- One half of a hollow toy-car tyre, split at mid-width. A lamp inside the wheel must shine through it.
- Datum: the wheel's axis and the split plane.
- Tyre diameter 59 mm. The wheel may reach 13 mm to each side of the split.
- The outer side of a wheel takes a white ABS hub, the inner side a ring. This half is outside on left wheels and inside on right ones, so it must take both.
- Both have a spigot of 14.26 mm radius and a flange that seats 10.2 mm from the split. Flange radius: hub 16.4, ring 18.1.
- The hub's skirt has five slots, 2.1 mm wide, 3.5 to 5.5 mm from the split.
- The mating half is hollow, 26.9 mm in radius inside at the split.
- Loads: 134 N mm of drive torque, 33 N knocks. Grip on dry floors at least 0.65.
- 800,000 a year.

Grip and light together settle the material: soft, clear PVC. It can also be solvent-cemented, so two open halves make a closed hollow tyre that no single core could form.

The outer wall is 1.4 mm thick. A 1.3 mm barrel closes the half on the inside, so the halves meet at the crown and at the barrel. Five short ribs stand 1.5 mm past the split and enter the other half with about 0.1 mm of play, which centres the two while the cement sets.

The seat is 18.3 mm in radius and takes either flange. Five 2 mm ribs in the barrel enter the hub's slots. At 134 N mm and about 13.6 mm radius they share 10 N, so torque does not rest on cement alone.

A raised band at the split sets the 59 mm running diameter. Ten slanted tread ribs run from it to the shoulder, with finer ribs on the sidewall and low nubs between them.

CAD program (build123d, mm):

```python
"""Left tyre half."""

from functools import cache
from math import cos, radians, sin, tan
from build123d import *

DRAFT = 0.6
AXLE_Z = 29.5
TYRE_WALL = 1.4
TYRE_CROWN = [(28.3, 0), (28, 3.8), (27.2, 7.4)]  # radius, height
TYRE_SHOULDER = [(25, 10.4), (21.5, 11.5)]
TYRE_ROOM = [(26.9, 0), (26.6, 3.6), (25.8, 6.9), (24.1, 9.2), (21.5, 10)]
TYRE_LAND, TYRE_SEAT, TYRE_BORE, TYRE_BARREL = 18.3, 10.2, 14.3, 1.3  # a clear barrel closes each half on the inside
HUB_KEYS = 5
HUB_KEY_W = 2
HUB_KEY_R = 13
TREAD_COUNT, TREAD_SWEEP, TREAD_HEIGHT = 10, 50, 1.1
TREAD_PATH = [(1.26, 28.25, -1.2, 0), (1, 28.25, 1, 3), (0.72, 28.05, 3.3, 8), (0.45, 27.6, 5.7, 13), (0.2, 26.85, 8.2, 27), (0, 25.6, 9.9, 45)]  # share of the sweep, radius, height, slope
TYRE_KEY, TYRE_KEYS = [(25.4, 8.2), (25.6, -1.5), (26.7, -1.5), (26.8, 0), (27.6, 0), (26.4, 7.6)], 5  # ribs that centre one half in the other
SIDE_RIB = [(25.9, 10.2), (22.6, 12.1), (18.7, 11.3)]
SIDE_RIB_ANGLE, SIDE_RIB_PITCH = 3, 6.5
NUB_AT, NUB_R, NUB_ANGLE = (26.9, 0, 3.7), 1.5, 16  # a low round nub between each two ribs
HUB_FLOOR = 5.5


def slope(angle=DRAFT):
    return tan(radians(angle))


def peg(d, start, end, draft=DRAFT):
    """A round boss, pin or hole: d across at its start, narrowing toward its end."""
    start, way = Vector(start), Vector(end) - Vector(start)
    place = Plane(start, z_dir=way)
    return Solid.make_cone(d / 2, d / 2 - way.length * slope(draft), way.length, place) if draft else Solid.make_cylinder(d / 2, way.length, place)


def frustum(first, second):
    """A flat-sided solid between two polygons whose sides are parallel."""
    sides = [(first[k - 1], first[k], second[k], second[k - 1]) for k in range(len(first))]
    return Solid(Shell([Face(Wire.make_polygon(corners)) for corners in (first, second, *sides)]))


def block(xs, ys, zs, along="Z", draft=DRAFT):
    """A rib, pad or pocket: it has the given size at the first value of the axis named, and narrows toward the second."""
    spans, k = [xs, ys, zs], "XYZ".index(along)
    (u0, u1), (v0, v1) = sorted(spans[k - 2]), sorted(spans[k - 1])
    rings = []
    for level, e in zip(spans[k], (0, abs(spans[k][1] - spans[k][0]) * slope(draft))):
        corners = [(level, u, v) for u, v in ((u0 + e, v0 + e), (u1 - e, v0 + e), (u1 - e, v1 - e), (u0 + e, v1 - e))]
        rings.append([c[-k:] + c[:-k] for c in corners])
    return frustum(*rings)


def tread_rib():
    """One slanted rib, from the crown's seam to the shoulder."""
    sections = []
    for share, r, z, lean in TREAD_PATH:
        out, up = Vector(cos(radians(lean)), 0, sin(radians(lean))), Vector(-sin(radians(lean)), 0, cos(radians(lean)))
        height = TREAD_HEIGHT * (0.7 + 0.25 * min(share * 2, 1))
        corners = [Vector(r, 0, z) + out * h + up * w for w, h in ((-height - 1, -0.5), (-0.5, height), (0.5, height), (height + 1, -0.5))]
        sections.append(Wire.make_polygon(corners).rotate(Axis.Z, share * TREAD_SWEEP))
    return Solid.make_loft(sections)


def side_rib():
    """One of the fine ribs that carry the tread on down the sidewall."""
    (r0, z0), _, (r1, z1) = SIDE_RIB
    with BuildPart() as rib:
        with BuildSketch(Plane.XZ):
            with BuildLine():
                ThreePointArc(*SIDE_RIB)
                Polyline((r1, z1), (r1 - 0.2, z1 - 1.4), (r0 - 3, z0 + 0.2), (r0, z0 - 1.2), (r0, z0))
            make_face()
        revolve(axis=Axis.Z, revolution_arc=SIDE_RIB_ANGLE)
    return rib.part


@cache
def tyre_half():
    """The half of a tyre that faces the car's left."""
    with BuildPart() as tyre:
        with BuildSketch(Plane.XZ):
            with BuildLine():
                ThreePointArc(*TYRE_CROWN)
                ThreePointArc(TYRE_CROWN[-1], *TYRE_SHOULDER)
                Polyline(TYRE_SHOULDER[-1], (TYRE_LAND + 0.6, TYRE_SEAT + 0.7), (TYRE_LAND, TYRE_SEAT), (0, TYRE_SEAT), (0, 0), TYRE_CROWN[0])
            make_face()
            Polygon((27, 0), (AXLE_Z, 0), (AXLE_Z - 0.05, 0.8), (27.5, 2.1), align=None)  # the running band at the seam
        revolve(axis=Axis.Z)
        slanted, fine = tread_rib(), side_rib()
        with PolarLocations(0, TREAD_COUNT):
            add(slanted)
        for turn in (1, 1 - SIDE_RIB_PITCH):
            with PolarLocations(0, TREAD_COUNT, turn - SIDE_RIB_ANGLE):
                add(fine)
        with PolarLocations(0, TREAD_COUNT, NUB_ANGLE):
            add(Pos(NUB_AT) * Solid.make_sphere(NUB_R).rotate(Axis.Z, 180))
        split(bisect_by=Plane.XY)
        with BuildSketch(Plane.XZ):
            with BuildLine():
                ThreePointArc(*TYRE_ROOM[:3])
                ThreePointArc(*TYRE_ROOM[2:])
                under, barrel = TYRE_SEAT - TYRE_WALL, TYRE_BORE + TYRE_BARREL
                Polyline(TYRE_ROOM[-1], (TYRE_LAND + 0.4, under), (barrel, under), (barrel - under * slope(), 0), TYRE_ROOM[0])
            make_face()
        revolve(axis=Axis.Z, mode=Mode.SUBTRACT)
        add(peg(2 * TYRE_BORE, (0, 0, TYRE_SEAT), (0, 0, 0)), mode=Mode.SUBTRACT)
        with PolarLocations(0, HUB_KEYS, 90):
            add(block((HUB_KEY_R, TYRE_BORE + 0.4), (-HUB_KEY_W / 2, HUB_KEY_W / 2), (0, HUB_FLOOR - 0.2), draft=2))
    return tyre.part


key = Solid.revolve(Face(Wire.make_polygon([(r, 0, z) for r, z in TYRE_KEY])), 2.6, Axis.Z)
with BuildPart() as tyre:
    add(tyre_half())
    with PolarLocations(0, TYRE_KEYS, 20):
        add(key)

result = tyre.part
```
